Behind the shoulder of a cleanroom robot, a bracket has to lead a 28 mm thick cable harness from the base up to a conduit above the shoulder axis. From that axis at bench level: the base's rear face is at x 138, with M6 threads at height 351, y ±16, and 279, y ±20, and the harness comes through it at 322 in a grommet for a 44 mm hole in a 6 mm wall. The conduit's M36 × 1.5 fitting, 55 mm across at its seat, stands on the axis at height 637. Inside the bracket, on its front wall, a saddle that ties the harness needs an M3 thread at height 372, y 0, and the earth lead an M4 thread at height 370, y 15.5.

Below it swings the first arm, 160 mm wide, to 134° either side of straight ahead. Its rear corners sweep a 122 mm radius, up to 482 high. Fitters must be able to lead the harness through with its plugs on and close the bracket dust-tight. Somebody may pull sideways at the top with 250 N. We need 1,500 a year.

A hollow, curved arm with an open back suits gravity die casting in A356 round a sand core. Walls are 4.5 mm, but only about 3.2 mm on the slant where the foot flares out, between heights 356 and 374; A356 still fills that over so short a way. The bolted flange is 6 mm.

The arm's swing shapes the sides. At 134° a front edge of the full 62 mm width would lie 78 mm from the arm's middle line, inside its 80 mm half width. So the bracket is 24 mm wide at the front and widens toward the back. Its underside slopes up from 509 mm, clear of the arm.

Through a 41 mm wide window in the back, hands guide the harness down behind three cross bars. A groove for foam runs round it, and threads in bars and rim take a lid. Two 12 mm holes let a key through to the upper bolts; the lower two lie in the open. A 24 mm spare cable exit is in the heel; while it is unused, a plate on the four M3 threads round it has to close it, or the bracket is not dust-tight.

A 250 N pull twists the joint with 79 N m. With the direct shear that is about 0.55 kN a bolt, held by friction; the 138 mm overhang adds up to 0.53 kN of pull.

CAD program (build123d, mm):

```python
"""Cable bracket."""

import functools
import math
from build123d import *

PITCH = {3: 0.5, 4: 0.7, 5: 0.8, 6: 1.0, 8: 1.25, 10: 1.5}
TAP_DRILL = {3: 2.5, 4: 3.3, 5: 4.2, 6: 5.0, 8: 6.8, 10: 8.5}
CLEAR = {3: 3.4, 4: 4.5, 5: 5.5, 6: 6.6, 8: 9.0, 10: 11.0}
DRILL_POINT, DRILL_PAST = 140, 3  # tap drills run three pitches past the thread
THREAD_DEPTH = {3: 6, 4: 10, 5: 12, 6: 15, 8: 17}  # of blind threads


def both_sides(*spots):
    return [(x, side * y) for x, y in spots for side in (-1, 1)]


def corners(x, y, about=0):
    return both_sides((about - x, y), (about + x, y))


COLUMN_REAR = 138
COLUMN_H = 359
HARNESS_HOLE = 44
HARNESS_Z = 322
BRACKET_TOP, BRACKET_BACK, BRACKET_HALF, BRACKET_WALL = 637, 188.5, 31, 4.5
BRACKET_SLOPE, BRACKET_CREST, BRACKET_BEND = 30, 28, 55
BRACKET_FRONT = [(-26, 630), (-26, 586), (-8, 567), (10, 567), (COLUMN_REAR, 509)]
BRACKET_PAD = (24, 66, 16, 2.5)  # on the sloping underside: from and to along it, width, rise
BRACKET_NOSE, BRACKET_FLANK = 12, 0.37  # half width at the front, and its growth toward the back
BRACKET_HEEL, BRACKET_TOE, BRACKET_SOLE, BRACKET_FLANGE = (BRACKET_BACK, 339), (146, 287), 272, 6
BRACKET_FLARE = [(393, 12, 31), (374, 22, 36), (356, 44, 44), (BRACKET_SOLE, 32, 32)]  # height, half width at front and back
BRACKET_CAP, BRACKET_CAP_H, BRACKET_DRAFT = 33, 10, 1.5
BRACKET_BOLTS, BOLT_WAY = both_sides((351, 16), (279, 20)), 12  # height, y
LID_SCREW_S = 8
LID_SCREW_Z = 355
BACK_LEDGE, BACK_WINDOW_HALF, BACK_WINDOW, BACK_LAND_END = 7, 20.5, (22, 360), 374
LID_BARS, LID_BAR = (112, 182, 270), (12, 8)  # cross bars for the lid's flush screws: places; width and depth
LID_GASKET = (15, 384)
LID_GROOVE, LID_GROOVE_PLAY = 2.8, 0.5  # the lid seats on rim and bars, and squeezes the foam to the groove's depth
BLANK_HOLE = 24
BLANK_SCREWS = corners(22, 22)
FITTING_THREAD = 36
BRACKET_TIE_Z = 372
BRACKET_EARTH = (15.5, 370)  # y, height
cached = functools.cache


def slope(degrees):
    return math.tan(math.radians(degrees))


def turned(*profile):
    """A body of revolution about z through (radius, height) corners."""
    with BuildPart() as body:
        with BuildSketch(Plane.XZ):
            Polygon(*profile, align=None)
        revolve(axis=Axis.Z)
    return body.part


def drill_depth(size, depth):
    return depth + DRILL_PAST * PITCH[size]


@cached
def tapped_hole(size, depth=None):
    """A blind thread into -z, with the tap drill's run-out and point."""
    depth = depth or THREAD_DEPTH[size]
    core, end = TAP_DRILL[size] / 2, drill_depth(size, depth)
    return turned((0, 0), (size / 2, 0), (size / 2, -depth), (core, -depth), (core, -end), (0, -end - core / slope(DRILL_POINT / 2)))


def outline(points, rounds=()):
    """A polygon; rounds gives (corner, radius) pairs."""
    with BuildSketch() as sketch:
        Polygon(*points, align=None)
        for corner, radius in rounds:
            fillet(sketch.vertices().sort_by_distance((*corner, 0))[0], radius)
    return sketch.sketch


def whole(half):
    """The corners of an outline that is symmetric about x, from those of its +y half."""
    return [(x, -y) for x, y in half if y] + list(reversed(half))


def slab(length, width, radius):
    with BuildSketch() as sketch:
        RectangleRounded(length, width, radius)
    return sketch.sketch


def lofted(*sections, ruled=True):
    with BuildPart() as body:
        loft(sections, ruled=ruled)
    return body.part


REAR = Plane((COLUMN_REAR, 0, 0), x_dir=(0, 1, 0), z_dir=(1, 0, 0))  # the rear face: y across, z up
BACK_CORNER = (BRACKET_BACK, BRACKET_TOP - (BRACKET_BACK - BRACKET_CREST) * slope(BRACKET_SLOPE))
BACK_SLOPE = Pos(BRACKET_CREST, 0, BRACKET_TOP) * Rot(0, BRACKET_SLOPE, 0)  # x runs down the slope
BACK_UPRIGHT = Pos(BRACKET_BACK, 0, 0) * Rot(0, 90, 0)  # x runs down
HEEL_TURN = 180 - math.degrees(math.atan2(BRACKET_HEEL[1] - BRACKET_TOE[1], BRACKET_HEEL[0] - BRACKET_TOE[0]))
HEEL_FACE = Pos((BRACKET_HEEL[0] + BRACKET_TOE[0]) / 2, 0, (BRACKET_HEEL[1] + BRACKET_TOE[1]) / 2) * Rot(0, HEEL_TURN, 0) * Pos(-2, 0)
LID_SCREWS = [BACK_SLOPE * Pos(LID_SCREW_S, 0), BACK_UPRIGHT * Pos(-LID_SCREW_Z, 0)]
FAR = 260  # beyond the bracket's back


def back_line(out=0.0):
    """Corners of the bracket's back, moved out by so much: at the crest's height, and at the bend."""
    turn = math.radians(BRACKET_SLOPE)
    return (BRACKET_CREST + out / math.sin(turn), BRACKET_TOP), (BRACKET_BACK + out, BACK_CORNER[1] + out * math.tan(math.pi / 4 - turn / 2))


BEND_TURN = 90 - BRACKET_SLOPE
BEND_START = math.dist(BACK_CORNER, (BRACKET_CREST, BRACKET_TOP)) - BRACKET_BEND * slope(BEND_TURN / 2)
BEND_END = BEND_START + BRACKET_BEND * math.radians(BEND_TURN)


def on_back(s):
    """The place on the bracket's back so far down from the crest; x runs on down, z points out."""
    bent = min(max(s, BEND_START), BEND_END)
    return BACK_SLOPE * Pos(BEND_START, 0, -BRACKET_BEND) * Rot(0, math.degrees((bent - BEND_START) / BRACKET_BEND), 0) * Pos(s - bent, 0, BRACKET_BEND)


def back_strip(start, end, half, low, high):
    """A strip that follows the back round its bend, from low to high above it."""
    def edge(out):
        first, last = ((on_back(s) * Pos(0, 0, out)).position for s in (start, end))
        return [(first.X, first.Z), back_line(out)[1], (last.X, last.Z)]

    with BuildPart() as strip:
        extrude(Plane.XZ * outline(edge(high) + edge(low)[::-1], [(back_line(out)[1], BRACKET_BEND + out) for out in (low, high)]), amount=half, both=True)
    return strip.part


LID_BAR_SCREWS = [on_back(s) for s in LID_BARS]
LID_GASKET_HALF = BRACKET_HALF - BRACKET_WALL - LID_GROOVE_PLAY


def bracket_flanks(inset=0.0):
    """The body that gives the bracket its width: two wedges that open toward the back, and the flared foot."""
    (x0, z0), (x1, z1) = BRACKET_FRONT[-2:]
    side, shift = BRACKET_HALF - inset, inset * math.hypot(1, BRACKET_FLANK)
    full = (side + shift - BRACKET_NOSE) / BRACKET_FLANK
    wedge = whole([(-8, BRACKET_NOSE - shift - 8 * BRACKET_FLANK), (full, side), (110, side)])
    lean = Plane((x0, 0, z0), x_dir=(z0 - z1, 0, x1 - x0), z_dir=(x1 - x0, 0, z1 - z0))
    flare = [Plane.XY.offset(z) * outline(whole([(x1 - 8, front - shift - (back - front) * 8 / 51), (x1 + 51, back - shift), (x1 + 110, back - shift)])) for z, front, back in BRACKET_FLARE[1:]]
    upright = Pos(x1, 0, BRACKET_FLARE[0][0]) * outline(wedge)
    with BuildPart() as flanks:
        extrude(lean.offset(-110) * outline(wedge), amount=310, dir=lean.z_dir)
        extrude(upright, amount=150, dir=(0, 0, 1))
        add(lofted(upright, *flare))
    return flanks.part


def drafted_across(profile, half, degrees):
    """A side profile, drawn out both ways along y with draft."""
    with BuildPart() as body:
        extrude(Plane.XZ * profile, amount=half, both=True, taper=degrees)
    return body.part


def bracket_pad():
    (x0, z0), (x1, z1) = BRACKET_FRONT[-2:]
    start, end, width, rise = BRACKET_PAD
    side = outline([(start - 1, 1), (start + rise, -rise), (end - rise, -rise), (end + 1, 1)])
    return drafted_across(Pos(x0, z0) * Rot(0, 0, math.degrees(math.atan2(z1 - z0, x1 - x0))) * side, width / 2, BRACKET_DRAFT)


def bracket_outside(stock=0.0):
    """Stock lies on the top face and on the face that is bolted to the base."""
    crest, bend = back_line()
    top, rear = BRACKET_TOP + stock, COLUMN_REAR - stock
    front = [(BRACKET_FRONT[0][0], BRACKET_TOP + 9), *BRACKET_FRONT, (COLUMN_REAR, BRACKET_SOLE), (FAR, BRACKET_SOLE), (FAR, BRACKET_TOP + 9)]
    back = [(-60, top), (crest[0] - stock / slope(BRACKET_SLOPE), top), bend, BRACKET_HEEL, BRACKET_TOE, (COLUMN_REAR + BRACKET_FLANGE, BRACKET_TOE[1]), (COLUMN_REAR + BRACKET_FLANGE, 200), (-60, 200)]
    cap = [(-BRACKET_CAP, BRACKET_CAP - 9), (-BRACKET_CAP + 9, BRACKET_CAP), (BRACKET_CAP + 8, BRACKET_CAP)]
    with BuildPart() as bracket:
        add(drafted_across(outline(front, [(front[2], 8), (front[3], 14), (front[4], 30), (front[5], 35)]), 50, BRACKET_DRAFT))
        add(bracket_flanks(), mode=Mode.INTERSECT)
        add(bracket_pad())
        with BuildPart():
            add(drafted_across(outline([(-BRACKET_CAP, BRACKET_TOP + 9), (-BRACKET_CAP, BRACKET_TOP - BRACKET_CAP_H), (cap[2][0], BRACKET_TOP - BRACKET_CAP_H - 5), (cap[2][0], BRACKET_TOP + 9)]), 40, BRACKET_DRAFT))
            extrude(Plane.XY.offset(BRACKET_TOP) * outline(whole([(-BRACKET_CAP - 1, cap[0][1] - 1), *cap[1:]])), amount=30, both=True, mode=Mode.INTERSECT)
        with BuildPart():
            add(drafted_across(outline([(rear - 2, BRACKET_SOLE), (rear + 10, BRACKET_SOLE), (rear + 10, COLUMN_H), (rear - 2, COLUMN_H)]), 50, BRACKET_DRAFT))
            add(bracket_flanks(), mode=Mode.INTERSECT)
            with Locations((rear, 0, COLUMN_H)):
                Box(20, 120, 200, align=(Align.MAX, Align.CENTER, Align.CENTER), mode=Mode.SUBTRACT)
        extrude(Plane.XZ * outline(back, [(bend, BRACKET_BEND)]), amount=60, both=True, mode=Mode.INTERSECT)
    return bracket.part


def bracket_room():
    """What the sand core leaves: the channel, the window in its back between the cross bars, and the groove of the lid's gasket."""
    w, floor = BRACKET_WALL, BRACKET_TOP - BRACKET_CAP_H
    (xa, _), (_, zb), (xc, zc), (xd, zd), (xe, ze) = BRACKET_FRONT
    toe, (start, end), (bar, deep), play = (BRACKET_TOE[0], BRACKET_TOE[1] + 8), LID_GASKET, LID_BAR, LID_GROOVE_PLAY
    head = (on_back(BACK_WINDOW[0]) * Pos(0, 0, -BACK_LEDGE)).position
    side = [(xa + w, floor), (xa + w, zb + 2), (xc + 2, zc + w), (xd + 1, zd + w), (xe + BRACKET_FLANGE, ze + 2), (xe + BRACKET_FLANGE, toe[1] - 2),
            (BRACKET_BACK - BACK_LEDGE, BRACKET_HEEL[1]), back_line(-BACK_LEDGE)[1], (head.X, head.Z), (40, floor - 12), (30, floor)]
    with BuildPart() as room:
        extrude(Plane.XZ * outline(side, [(side[0], 3), (side[1], 5), (side[2], 10), (side[3], 34), (side[4], 40), (side[5], 2), (side[6], 3), (side[7], BRACKET_BEND - BACK_LEDGE), (side[-1], 5)]), amount=60, both=True)
        add(bracket_flanks(w), mode=Mode.INTERSECT)
        add(back_strip(*BACK_WINDOW, BACK_WINDOW_HALF, -BACK_LEDGE, 5))
        for place in LID_BAR_SCREWS:
            extrude(place * (Plane.XZ * slab(bar, 2 * deep, 3)), amount=2 * BRACKET_HALF, both=True, mode=Mode.SUBTRACT)
        with BuildPart():
            add(back_strip(start - play, end + BACK_LEDGE, LID_GASKET_HALF + play, -LID_GROOVE, 5))  # it runs out over the heel
            add(back_strip(BACK_WINDOW[0], BACK_LAND_END, BACK_WINDOW_HALF, -BACK_LEDGE, 6), mode=Mode.SUBTRACT)
    return room.part


with BuildPart() as bracket:
    add(bracket_outside())
    add(bracket_room(), mode=Mode.SUBTRACT)
    with Locations((0, 0, BRACKET_TOP)):
        Hole(FITTING_THREAD / 2, BRACKET_CAP_H + 1)
    with Locations(REAR * Pos(0, HARNESS_Z)):
        Hole(HARNESS_HOLE / 2, BRACKET_FLANGE + 1)
    with Locations([REAR * Pos(y, z) for z, y in BRACKET_BOLTS]):
        Hole(CLEAR[6] / 2, BRACKET_FLANGE + 1)
    with Locations(REAR * Pos(0, BRACKET_TIE_Z)):
        Hole(3 / 2, BRACKET_FLANGE + 1)
    with Locations(REAR * Pos(*BRACKET_EARTH)):
        Hole(4 / 2, BRACKET_FLANGE + 1)
    with Locations([BACK_UPRIGHT * Pos(-z, y) for z, y in BRACKET_BOLTS[:2]]):
        Hole(BOLT_WAY / 2, 8)  # way in for the upper bolts
    with Locations(LID_SCREWS):
        add(tapped_hole(4), mode=Mode.SUBTRACT)
    with Locations(LID_BAR_SCREWS):
        Hole(3 / 2, LID_BAR[1] + 1)
    with Locations(HEEL_FACE):
        Hole(BLANK_HOLE / 2, 8)  # spare cable exit
        with Locations(BLANK_SCREWS):
            add(tapped_hole(3), mode=Mode.SUBTRACT)

result = bracket.part
```
